Oil passes through an underwater hull's end cap into a rubber bladder outside. Design the piece that joins the two, 20 a year.

Take the cap's outer face as datum. The cap is anodised aluminium, 9 mm thick here, threaded M8 × 1, with a recess 13 mm across and 1.2 deep for a 10 × 1.5 O-ring. The bladder's neck has a 26 mm bore, a 1.5 mm wall and 10 mm of straight length; a clamp 6 mm wide closes it. A zinc anode 28 mm to one side stands 11 mm off the face with its screw, and the rubber should begin no lower than that.

Flow is 0.8 mL/s both ways. Oil and sea are at nearly the same pressure, up to 20 bar. The piece must tighten from its free end, before the bladder goes on.

This is a lathe part, turned from both ends in 6061-T6 like the cap, so the joint has no second metal, and then anodised.

The M8 × 1 thread reaches 8 mm into the 9 mm cap. Above it a 20 mm face covers the 13 mm O-ring recess. That body rises 9 mm to a 30 mm flange, whose top is 11 mm off the cap: the 29 mm rubber neck rests there, level with the anode's screw.

The neck seat is 26 mm across and 10 long. A bead of 26.8 mm near its end sits beyond the 6 mm clamp and keeps the rubber from creeping off. The seat is hollowed to 16 mm.

The oil way is 3 mm, so 0.8 mL/s moves at only 0.11 m/s. Two 2.5 mm holes in the end face take a face spanner.

The part in FreeCAD (millimetres):

```python
"""Bladder nipple. M8 x 1 into the cap; a bead keeps the bladder's neck behind its clamp.

z = 0 is the cap's outer face and z points into the cap, so the free end lies at z = -21.
"""

import math
import FreeCAD as App
import Part
from FreeCAD import Vector


def mirrored(u, v):
    return [(-u, v), (u, v)]


DRILL_ANGLE = 140
NIPPLE_NECK, NIPPLE_R, NIPPLE_L = 11, 13, 21


def turn(profile):
    """Revolves a list of (radius, z) about the piece's z axis."""
    points = [Vector(r, 0, z) for r, z in profile]
    face = Part.Face(Part.makePolygon(points + points[:1]))
    return face.revolve(Vector(0, 0, 0), Vector(0, 0, 1), 360)


def point_length(d):
    return d / 2 / math.tan(math.radians(DRILL_ANGLE / 2))


def drill(d, depth, start, direction):
    """A drilled hole that ends in the drill's point."""
    hole = Part.makeCylinder(d / 2, depth, start, direction)
    point = Part.makeCone(d / 2, 0, point_length(d), start + direction * depth, direction)
    return hole.fuse(point)


NIPPLE_THREAD, NIPPLE_PINS = 8, mirrored(10.5, 0)
NIPPLE_PROFILE = [(1.5, NIPPLE_THREAD), (3.3, NIPPLE_THREAD), (4, NIPPLE_THREAD - 0.7), (4, 2), (3.3, 2), (3.3, 0), (10, 0), (10, 2 - NIPPLE_NECK),
                  (NIPPLE_R + 2, 2 - NIPPLE_NECK), (NIPPLE_R + 2, -NIPPLE_NECK), (NIPPLE_R, -NIPPLE_NECK), (NIPPLE_R, 2 - NIPPLE_L),
                  (NIPPLE_R + 0.4, 2 - NIPPLE_L), (NIPPLE_R + 0.4, 1 - NIPPLE_L), (NIPPLE_R - 0.2, -NIPPLE_L), (8, -NIPPLE_L), (8, -NIPPLE_NECK),
                  (1.5, -NIPPLE_NECK)]

nipple = turn(NIPPLE_PROFILE)
for x, y in NIPPLE_PINS:
    nipple = nipple.cut(drill(2.5, 4, Vector(x, y, -NIPPLE_L), Vector(0, 0, 1)))  # for a face spanner

result = nipple
Part.show(result)
```
